This lid closes the gears of a micro servo in and mounts the servo; 200,000 a year, damp air. Datum: on the floor, 0.15 below the centre of the base (the screw heads stand proud of it), z up, mm. The case below, 28×13.2, meets it at z 19.3 with a 0.8 lip inside; four 1.4 screws at x ±12.35, y ±5 reach z 23.1. Output at x 7: bearing 10×2.5 from z 26.3, inner ring 6.9, shank 6; a horn sweeps above z 30.4 and pulls 34 N at z 32.1. Wheel there: 11.1 across, to z 26.1. Pin 1.185 at x −0.2 ends at z 28.7 (65 N); its gear is 10.8 across to z 23.6, then 4.5 to z 26.1. Pin 0.985 at x −6.65 ends at z 25.5; gear 10.8 to z 21.95, then 3.2 to z 23.7. Grommets for 4.2 holes sit 34.6 apart. A 6.7×10.8 label goes on top.

The roof follows the gears: a tall block over the output, a round lobe over the middle pin, and a slope down to the far end. I injection mould it in PA6-GF30 with walls of about 1 mm, thinned to 0.84 mm beside the output wheel.

The bearing's seat is 9.97 mm across and undrafted, for a light push fit. Its shoulder is relieved to 7.9 mm so that it touches only the outer ring. Both pin seats match their pins without play; the middle one sees 65 N on about 1.185 × 2.1 mm, or 26 MPa.

The ears are 1.6 mm thick. The worst pull is across the case: it twists each ear with 34 × 12.8 / 2 = 218 N mm, about 21 MPa of shear at the root. The holes open to the tips through 1.8 mm slots.

Pilot holes of 1.2 mm take the screws' threads and core out the corners. The label lies in a 0.2 mm recess, below the surface.

The model, in FreeCAD:

```python
"""Top cover."""

import math

import FreeCAD as App
import Part
from FreeCAD import Vector

LENGTH, WIDTH = 28, 13.2
UPPER_SEAM = 19.3
TOP_CORNER_R = 0.3
BLEND = 0.2
DRAFT = 0.5
WALL = 1
FLOAT = 0.2  # end play of what the case shuts in, so that its seams close first
LEAD_IN = 0.3
OUTPUT_X = 7
EAR_SPAN, EAR_T, EAR_R = 40.2, 1.6, 1
MOUNT_PITCH, MOUNT_D, MOUNT_SLOT = 34.6, 4.2, 1.8  # takes the rubber grommets and eyelets of a micro servo bay
EJECTOR_D, EJECTOR_X, EJECTOR_Y, EJECTOR_DEPTH = 2, 15, 4.1, 0.1
SLOPE_FOOT, SLOPE_X, STEP_Z, TOWER_Z = 24.6, -4.7, 26.7, 29.6
LOBE_R, LOBE_BLEND, FOOT_BLEND, BEVEL_W, BEVEL_H = 4.1, 1.5, 0.15, 0.75, 0.6
PLATEAU_R, PLATEAU_BLEND, PLATEAU_Z = 3.2, 1.2, 29.7
COLLAR_D, COLLAR_Z, COLLAR_R, SHAFT_HOLE = 8.4, 29.85, 0.1, 6.2
CAP_D, CAP_Z, CAP_R = 2.4, 30.2, 0.3
PAD_FOOT_X, PAD_TOP_X, PAD_FOOT_W, PAD_TOP_W = -13, -12.1, 12.1, 11.9
LABEL_X, LABEL_L, LABEL_W, LABEL_R = -8.1, 6.7, 10.8, 0.8
CORE_X, CORE_Y, CORE_D = 1.7, 4.5, 1.8  # lighten the tower's corners
LABEL_RECESS = 0.2
LABEL_GAP = 0.1
SCREW_X, SCREW_Y, BOSS_R = 12.35, 5, 1.5
SCREW_PILOT = 1.2
THIN_WALL = 0.8  # the roof over the bearing
PIN_BOSS_R = 1.5


class Gear:
    def __init__(self, module, teeth, shift, width, topping=0):
        self.module = module
        self.teeth = teeth
        self.shift = shift
        self.width = width
        self.topping = topping  # taken off the tip diameter, so that the teeth keep a land

    @property
    def tip_d(self):
        return self.module * (self.teeth + 2 + 2 * self.shift) - self.topping


def centres(pinion, wheel):
    return pinion.module * (pinion.teeth + wheel.teeth) / 2


MODULE = 0.3
SHIFT = 0.5
TOPPING = 0.1
WHEEL_1 = Gear(MODULE, 32, -SHIFT, 0.7)
PINION_1, WHEEL_2 = Gear(MODULE, 8, SHIFT, 1.25, TOPPING), Gear(MODULE, 35, -SHIFT, 0.7)
PINION_2, WHEEL_3 = Gear(MODULE, 8, SHIFT, 1.75, TOPPING), Gear(MODULE, 35, -SHIFT, 1.4)
PINION_3, OUTPUT_WHEEL = Gear(MODULE, 12, SHIFT, 2.5), Gear(MODULE, 36, -SHIFT, 2.2)
END_PLAY = 0.1
GEAR_ROOM = 0.15
MIDDLE_X = OUTPUT_X - centres(PINION_3, OUTPUT_WHEEL)
SHORT_X = MIDDLE_X - centres(PINION_1, WHEEL_2)
HUB_H = 2
GEAR_1_Z = 18.2
GEAR_2_Z = 21.25
OUTPUT_WHEEL_Z = 23.9
GEAR_3_Z = GEAR_1_Z + WHEEL_1.width + HUB_H + PINION_1.width + END_PLAY / 2
PUSH = 0.03
EDGE = 0.1  # small chamfers and margins
MIDDLE_PIN_D, MIDDLE_PIN_L, MIDDLE_PIN_Z = 1.2, 11, 17.7
SHORT_PIN_D, SHORT_PIN_L, SHORT_PIN_Z = 1, 5.8, 19.7
PIN_PLAY = 0.015  # the pins are ground so much under the gears' reamed bores; gears and pins run greased
MIDDLE_HEAD_Z = GEAR_3_Z + WHEEL_3.width + PINION_3.width + END_PLAY
SHORT_HEAD_Z = GEAR_2_Z + WHEEL_2.width + PINION_2.width + END_PLAY
BEARING_D = 10
BEARING_W = 2.5
BEARING_Z = TOWER_Z - THIN_WALL - BEARING_W
INNER_RING_D, OUTER_RING_BORE = 6.9, 8.9


def lean(height):
    """What a drafted wall moves over that height."""
    return height * math.tan(math.radians(DRAFT))


def line(a, b):
    return Part.LineSegment(a, b).toShape()


def arc(centre, a, b):
    """The shorter arc from a to b."""
    middle = ((a + b) * 0.5 - centre).normalize()
    return Part.Arc(a, centre + middle * (a - centre).Length, b).toShape()


def outline(corners, z):
    """The edges round a right-angled polygon of (x, y, radius) corners."""
    points = [Vector(x, y, z) for x, y, r in corners]
    count = len(points)
    runs = []
    for i, p in enumerate(points):
        r = corners[i][2]
        back = (points[i - 1] - p).normalize() * r
        ahead = (points[(i + 1) % count] - p).normalize() * r
        runs.append((p + back, p + back + ahead, p + ahead))
    edges = []
    for i, (start, centre, end) in enumerate(runs):
        if corners[i][2] > 0:
            edges.append(arc(centre, start, end))
        edges.append(line(end, runs[(i + 1) % count][0]))
    return edges


def rectangle(x, length, width, r, z):
    """The edges of a rectangle centred on (x, 0), with rounded corners."""
    x0, x1, y = x - length / 2, x + length / 2, width / 2
    return outline([(x0, -y, r), (x1, -y, r), (x1, y, r), (x0, y, r)], z)


def room_outline(inset, z):
    """The inside of the case, between its walls and corner bosses."""
    x, y = LENGTH / 2 - WALL - inset, WIDTH / 2 - WALL - inset
    bx, by, r = SCREW_X - BOSS_R - inset, SCREW_Y - BOSS_R - inset, BOSS_R + inset
    return outline([(x, by, 0), (bx, by, r), (bx, y, 0),
                    (-bx, y, 0), (-bx, by, r), (-x, by, 0),
                    (-x, -by, 0), (-bx, -by, r), (-bx, -y, 0),
                    (bx, -y, 0), (bx, -by, r), (x, -by, 0)], z)


def drafted(foot, top):
    """A prism between two outlines, with flat and conical sides."""
    faces = [Part.Face(Part.Wire(foot)), Part.Face(Part.Wire(top))]
    for low, high in zip(foot, top):
        a, b = low.valueAt(low.FirstParameter), low.valueAt(low.LastParameter)
        c, d = high.valueAt(high.FirstParameter), high.valueAt(high.LastParameter)
        if isinstance(low.Curve, Part.Circle):
            angle = math.degrees(low.LastParameter - low.FirstParameter)
            faces.append(line(a, c).revolve(low.Curve.Center, low.Curve.Axis, angle))
        else:
            faces.append(Part.Face(Part.makePolygon([a, b, d, c, a])))
    return Part.makeSolid(Part.makeShell(faces))


def drafted_block(x, length, width, r, z, height):
    """A block that narrows from z; a negative height goes down."""
    inset = lean(abs(height))
    return drafted(rectangle(x, length, width, r, z),
                   rectangle(x, length - 2 * inset, width - 2 * inset, max(r - inset, 0), z + height))


def drafted_pin(d, height, lead_in=0):
    """A boss, or the room of a hole, that narrows from z = 0; a hole may start with a lead-in."""
    pin = Part.makeCone(d / 2, d / 2 - lean(height - lead_in), height - lead_in, Vector(0, 0, lead_in))
    if lead_in:
        pin = pin.fuse(Part.makeCone(d / 2 + lead_in, d / 2, lead_in))
    return pin


def rounded_pin(d, height, r):
    """A drafted boss with a rounded top edge."""
    pin = drafted_pin(d, height)
    return pin.makeFillet(r, [e for e in pin.Edges if e.CenterOfMass.z > 0.9 * height])


def across(points, reach):
    """A polygon of (x, z) points, extruded both ways along y."""
    corners = [Vector(x, -reach, z) for x, z in points]
    return Part.Face(Part.makePolygon(corners + corners[:1])).extrude(Vector(0, 2 * reach, 0))


def slope_z(x):
    return SLOPE_FOOT + (STEP_Z - SLOPE_FOOT) * (x + LENGTH / 2) / (SLOPE_X + LENGTH / 2)


def label_pad():
    """The level pad that rises out of the slope, with leaning front and cheeks."""
    apex = Vector(SLOPE_X, PAD_FOOT_W / 2, STEP_Z)
    top = Vector(PAD_TOP_X, PAD_TOP_W / 2, STEP_Z)
    foot = Vector(PAD_FOOT_X, PAD_FOOT_W / 2, slope_z(PAD_FOOT_X))
    cheek = Part.Face(Part.makePolygon([apex, top, foot, apex]))
    half = cheek.extrude(Vector(0, -PAD_FOOT_W / 2 - WALL, 0))
    return half.fuse(half.mirror(Vector(0, 0, 0), Vector(0, 1, 0))).removeSplitter()


def tower_outline(inset, corner_r, z):
    """The tall block over the output gear, with its lobe over the middle pin."""
    x0, x1, y = MIDDLE_X + inset, LENGTH / 2 - inset, WIDTH / 2 - inset
    block = outline([(x0, -y, corner_r), (x1, -y, corner_r), (x1, y, corner_r), (x0, y, corner_r)], z)[:-1]
    centre, lobe_r = Vector(MIDDLE_X, 0, z), LOBE_R - inset
    reach = LOBE_R + LOBE_BLEND
    blend_y = math.sqrt(reach ** 2 - LOBE_BLEND ** 2)
    upper = Vector(MIDDLE_X - LOBE_BLEND, blend_y, z)
    lower = Vector(MIDDLE_X - LOBE_BLEND, -blend_y, z)
    upper_wall, lower_wall = Vector(x0, blend_y, z), Vector(x0, -blend_y, z)
    upper_lobe = centre + (upper - centre) * (lobe_r / reach)
    lower_lobe = centre + (lower - centre) * (lobe_r / reach)
    return block + [
        line(Vector(x0, y - corner_r, z), upper_wall),
        arc(upper, upper_wall, upper_lobe),
        Part.Arc(upper_lobe, Vector(MIDDLE_X - lobe_r, 0, z), lower_lobe).toShape(),
        arc(lower, lower_lobe, lower_wall),
        line(lower_wall, Vector(x0, corner_r - y, z)),
    ]


def keyhole():
    """The outline of the plateau round the middle pin and the shaft."""
    pin, shaft = Vector(MIDDLE_X, 0, TOWER_Z), Vector(OUTPUT_X, 0, TOWER_Z)
    shaft_r = COLLAR_D / 2 - EDGE
    pin_reach, shaft_reach = PLATEAU_R + PLATEAU_BLEND, shaft_r + PLATEAU_BLEND
    pitch = OUTPUT_X - MIDDLE_X
    x = (pitch ** 2 + pin_reach ** 2 - shaft_reach ** 2) / (2 * pitch)
    y = math.sqrt(pin_reach ** 2 - x ** 2)
    upper, lower = pin + Vector(x, y, 0), pin + Vector(x, -y, 0)
    pin_upper = pin + (upper - pin) * (PLATEAU_R / pin_reach)
    pin_lower = pin + (lower - pin) * (PLATEAU_R / pin_reach)
    shaft_upper = shaft + (upper - shaft) * (shaft_r / shaft_reach)
    shaft_lower = shaft + (lower - shaft) * (shaft_r / shaft_reach)
    return Part.Wire([
        Part.Arc(pin_upper, pin - Vector(PLATEAU_R, 0, 0), pin_lower).toShape(),
        arc(lower, pin_lower, shaft_lower),
        Part.Arc(shaft_lower, shaft + Vector(shaft_r, 0, 0), shaft_upper).toShape(),
        arc(upper, shaft_upper, pin_upper),
    ])


def top_skin():
    """The outside of the top cover, as one solid."""
    shoulder = TOWER_Z - BEVEL_H
    inset = lean(shoulder - UPPER_SEAM)
    tower = drafted(tower_outline(0, TOP_CORNER_R + inset, UPPER_SEAM), tower_outline(inset, TOP_CORNER_R, shoulder))
    bevel = Part.makeLoft([Part.Wire(tower_outline(inset, TOP_CORNER_R, shoulder)),
                           Part.Wire(tower_outline(inset + BEVEL_W, TOP_CORNER_R, TOWER_Z))], True, True)
    tower = tower.fuse(bevel).removeSplitter()

    length = LENGTH / 2 + OUTPUT_X
    skin = drafted_block(OUTPUT_X - length / 2, length, WIDTH, 0, UPPER_SEAM, STEP_Z - UPPER_SEAM)
    skin = skin.cut(across([(-LENGTH / 2, SLOPE_FOOT), (SLOPE_X, STEP_Z), (-LENGTH / 2, STEP_Z)], WIDTH))
    skin = skin.makeFillet(TOP_CORNER_R, [e for e in skin.Edges
                                          if e.CenterOfMass.x < WALL - LENGTH / 2 and e.BoundBox.ZLength > WALL])
    rim = [e for e in skin.Edges if e.CenterOfMass.z > SLOPE_FOOT - EDGE and e.CenterOfMass.x < OUTPUT_X - WALL]
    skin = skin.makeFillet(BLEND, [e for e in rim if abs(e.CenterOfMass.x - SLOPE_X) > EDGE])
    skin = skin.fuse(label_pad()).removeSplitter()
    skin = skin.fuse(tower).removeSplitter()
    skin = skin.makeFillet(FOOT_BLEND, [e for e in skin.Edges if abs(e.CenterOfMass.z - STEP_Z) < EDGE / 2
                                        and MIDDLE_X - LOBE_R - EDGE < e.CenterOfMass.x < MIDDLE_X + WALL
                                        and abs(e.CenterOfMass.y) < WIDTH / 2 - WALL / 2])

    # Keyhole plateau, shaft collar and the cap over the middle pin
    skin = skin.fuse(Part.Face(keyhole()).extrude(Vector(0, 0, PLATEAU_Z - TOWER_Z))).removeSplitter()
    collar = rounded_pin(COLLAR_D, COLLAR_Z - TOWER_Z, COLLAR_R)
    skin = skin.fuse(collar.translated(Vector(OUTPUT_X, 0, TOWER_Z))).removeSplitter()
    cap = rounded_pin(CAP_D, CAP_Z - PLATEAU_Z, CAP_R)
    skin = skin.fuse(cap.translated(Vector(MIDDLE_X, 0, PLATEAU_Z))).removeSplitter()

    # Slotted ears
    skin = skin.fuse(drafted_block(0, EAR_SPAN, WIDTH, EAR_R, UPPER_SEAM, EAR_T)).removeSplitter()
    # blends at the ears' roots
    half = LENGTH / 2 - lean(EAR_T + BLEND) + BLEND
    reach = WIDTH / 2 - TOP_CORNER_R - EDGE
    low, high = UPPER_SEAM + EAR_T, UPPER_SEAM + EAR_T + BLEND
    left, right = Vector(-half, -reach, low), Vector(half, -reach, low)
    left_top, right_top = Vector(BLEND - half, -reach, high), Vector(half - BLEND, -reach, high)
    roots = Part.Wire([
        line(left, right),
        arc(Vector(half, -reach, high), right, right_top),
        line(right_top, left_top),
        arc(Vector(-half, -reach, high), left_top, left),
    ])
    skin = skin.fuse(Part.Face(roots).extrude(Vector(0, 2 * reach, 0))).removeSplitter()
    eye = Part.makeCone(MOUNT_D / 2 - lean(2 * EAR_T), MOUNT_D / 2, 2 * EAR_T,
                        Vector(MOUNT_PITCH / 2, 0, UPPER_SEAM - EAR_T))
    slot = eye.fuse(drafted_block(EAR_SPAN / 2, MOUNT_D, MOUNT_SLOT, 0, UPPER_SEAM + EAR_T, -2 * EAR_T))
    skin = skin.cut(slot).cut(slot.rotated(Vector(0, 0, 0), Vector(0, 0, 1), 180))

    # Recess for the label
    label = Part.Wire(rectangle(LABEL_X, LABEL_L + 2 * LABEL_GAP, LABEL_W + 2 * LABEL_GAP, LABEL_R + LABEL_GAP, STEP_Z))
    return skin.cut(Part.Face(label).extrude(Vector(0, 0, -LABEL_RECESS))).removeSplitter()


def top_room():
    """The gear room under the top cover."""
    ceiling = STEP_Z - LABEL_RECESS - WALL
    room = drafted(room_outline(0, UPPER_SEAM), room_outline(lean(BEARING_Z - UPPER_SEAM), BEARING_Z))
    # the ceiling follows slope and step
    room = room.cut(across([(-LENGTH / 2, SLOPE_FOOT - WALL), (SLOPE_X - WALL, ceiling), (MIDDLE_X + WALL, ceiling),
                            (MIDDLE_X + WALL + lean(TOWER_Z - ceiling), TOWER_Z), (-LENGTH / 2, TOWER_Z)], WIDTH))
    # the label pad is cored out
    parts = [drafted_block(LABEL_X + WALL / 2, LABEL_L, 2 * (SCREW_Y - BOSS_R) + WALL, LABEL_R,
                           UPPER_SEAM, ceiling - UPPER_SEAM)]
    # Room for the large wheels; only the output wheel's thins the walls
    for x, gear, z in ((SHORT_X, WHEEL_2, GEAR_2_Z), (MIDDLE_X, WHEEL_3, GEAR_3_Z), (OUTPUT_X, OUTPUT_WHEEL, OUTPUT_WHEEL_Z)):
        height = min(z + gear.width + LEAD_IN, BEARING_Z) - UPPER_SEAM
        wheel = drafted_pin(gear.tip_d + 2 * (GEAR_ROOM + lean(height)), height)
        parts.append(wheel.translated(Vector(x, 0, UPPER_SEAM)))
    # The lobe holds the last pinion, and is cored out round the pin's boss
    core_top = TOWER_Z - WALL
    core_h = core_top - BEARING_Z
    lobe = drafted_pin(2 * (LOBE_R - WALL), core_top - UPPER_SEAM).translated(Vector(MIDDLE_X, 0, UPPER_SEAM))
    lobe = lobe.cut(Part.makeCone(PIN_BOSS_R, PIN_BOSS_R + lean(core_h), core_h, Vector(MIDDLE_X, 0, BEARING_Z)))
    lobe = lobe.cut(across([(MIDDLE_X, BEARING_Z), (MIDDLE_X + LOBE_R, BEARING_Z),
                            (MIDDLE_X + LOBE_R, core_top), (MIDDLE_X - lean(core_h), core_top)], LOBE_R))
    parts.append(lobe)
    for y in (-CORE_Y, CORE_Y):
        parts.append(drafted_pin(CORE_D, core_h).translated(Vector(CORE_X, y, BEARING_Z)))
    room = room.multiFuse(parts).removeSplitter()
    for x, d, root, face in ((SHORT_X, 2 * PIN_BOSS_R, ceiling + WALL, SHORT_HEAD_Z), (MIDDLE_X, 2 * PIN_BOSS_R - EDGE, BEARING_Z, MIDDLE_HEAD_Z)):
        height = root - face
        room = room.cut(Part.makeCone(d / 2 - lean(height), d / 2, height, Vector(x, 0, face)))
    return room


def seat(d, depth, lead_in=LEAD_IN):
    """The room of a seat that grips: no draft, and a lead-in at z = 0."""
    hole = Part.makeCylinder(d / 2, depth - lead_in, Vector(0, 0, lead_in))
    return hole.fuse(Part.makeCone(d / 2 + lead_in, d / 2, lead_in))


cover = top_skin().cut(top_room()).removeSplitter()
cover = cover.cut(seat(BEARING_D - PUSH, BEARING_W).translated(Vector(OUTPUT_X, 0, BEARING_Z)))
height = CAP_Z - BEARING_Z
cover = cover.cut(Part.makeCylinder(SHAFT_HOLE / 2, 2 * height, Vector(OUTPUT_X, 0, BEARING_Z - height)))
height = BEARING_W + GEAR_ROOM  # the shoulder clears the inner ring
cover = cover.cut(Part.makeCylinder((INNER_RING_D + OUTER_RING_BORE) / 4, 2 * height, Vector(OUTPUT_X, 0, BEARING_Z - height)))
# The pins' upper seats have their size, without play
for x, d, mouth, tip in ((MIDDLE_X, MIDDLE_PIN_D, MIDDLE_HEAD_Z, MIDDLE_PIN_Z + MIDDLE_PIN_L), (SHORT_X, SHORT_PIN_D, SHORT_HEAD_Z, SHORT_PIN_Z + SHORT_PIN_L)):
    cover = cover.cut(seat(d - PIN_PLAY, tip + FLOAT - mouth).translated(Vector(x, 0, mouth)))
for x, top in ((-SCREW_X, SLOPE_FOOT - WALL), (SCREW_X, TOWER_Z - 1.5 * WALL)):  # pilot holes, which also core out the corners
    for y in (-SCREW_Y, SCREW_Y):
        cover = cover.cut(drafted_pin(SCREW_PILOT, top - UPPER_SEAM, 2 * EDGE).translated(Vector(x, y, UPPER_SEAM)))
for x in (-EJECTOR_X, EJECTOR_X):  # ejector marks under the ears
    for y in (-EJECTOR_Y, EJECTOR_Y):
        cover = cover.cut(Part.makeCylinder(EJECTOR_D / 2, EJECTOR_DEPTH, Vector(x, y, UPPER_SEAM)))

result = cover.removeSplitter()
Part.show(result)
```
